A small oil cylinder brakes the knee of a leg brace. This piece carries the force from the crosshead to the oil, 200 a year.

Heights from the crosshead's top face, knee straight:
- crosshead: M5 thread down to −5.7 mm; a link turns below, so nothing may reach past −6.5 mm;
- bronze guide, 8 mm bore, from 50.7 to 56.3 mm, with a wiper below it;
- honed bore, 16 mm, from about 60 mm up to its roof at 113.8 mm; oil above the piston, air below.

Requirements:
- stroke 46.8 mm upward, without touching roof or guide;
- 6 kN of thrust, at 299 bar;
- no leak past the piston at up to 200 mm/s;
- the rod's lower end is exposed to damp and dust.

Rod and piston are one turned piece of 420 stainless, hardened, with the rod ground to 7.97 mm. No joint between them can loosen or leak.

The rod sees 6,000 / 49.9 = 120 MPa. Thrust enters through its shoulder, not the M5 thread: 6,000 N on 30 mm² is 199 MPa. An undercut lets the shoulder seat.

The piston is 15.8 mm across and 8.5 mm long, and starts 58.2 mm above the shoulder. That leaves 1.9 mm to the guide at the bottom and 0.3 mm to the roof at the top.

The upper groove, 11 mm at its root, takes a U-cup that faces the oil. The lower one, 13 mm at its root, takes a guide band that keeps steel off the bore. The land between them is 1 mm thick and overhangs 1.4 mm. At 30 MPa it bends with 30 × 1.4² / 2 × 6 = 176 MPa, well within hardened steel.

CAD program (FreeCAD, mm):

```python
"""Piston rod. z runs up from the knee's axis; the crosshead's top face, where the shoulder seats, is at z = 14.7."""

import FreeCAD as App
import Part
from FreeCAD import Vector

CROSS_PIN_Z = 2
CROSSHEAD_TOP = 12.7
ROD_SHOULDER = CROSS_PIN_Z + CROSSHEAD_TOP
ROD_END_L = 6
RUN = 0.03
BORE_D = 16
ROD_D = 8
PISTON_Z, PISTON_L, PISTON_D = 72.9, 8.5, BORE_D - 0.2
BAND_GROOVE, CUP_GROOVE = (13, PISTON_Z + 2, 2.6), (11, PISTON_Z + 6, 3.4)  # root, height and width


def steps(start, *lengths, edge=0.3):
    """A shaft's outside from z = start: (diameter, end z) in turn, with both ends chamfered."""
    points, z = [], start
    for d, end in lengths:
        points += [(d, z), (d, end)]
        z = end
    (d0, z0), (d1, z1) = points[0], points[-1]
    return [(d0 - 2 * edge, z0), (d0, z0 + edge), *points[1:-1], (d1, z1 - edge), (d1 - 2 * edge, z1)]


def ring_groove(land, root, z, width=2):
    """Two steps of a shaft: its land as far as a groove at z, and that groove."""
    return (land, z - width / 2), (root, z + width / 2)


def spun(*points):
    """Revolves a closed profile of (diameter, z) about z."""
    corners = [Vector(d / 2, 0, z) for d, z in points]
    face = Part.Face(Part.makePolygon(corners + corners[:1]))
    return face.revolve(Vector(0, 0, 0), Vector(0, 0, 1), 360)


profile = steps(ROD_SHOULDER - ROD_END_L, (5, ROD_SHOULDER - 1.5), (3.8, ROD_SHOULDER), (ROD_D - RUN, PISTON_Z),
                *ring_groove(PISTON_D, *BAND_GROOVE), *ring_groove(PISTON_D, *CUP_GROOVE), (PISTON_D, PISTON_Z + PISTON_L))

result = spun((0, profile[0][1]), *profile, (0, profile[-1][1]))
Part.show(result)
```
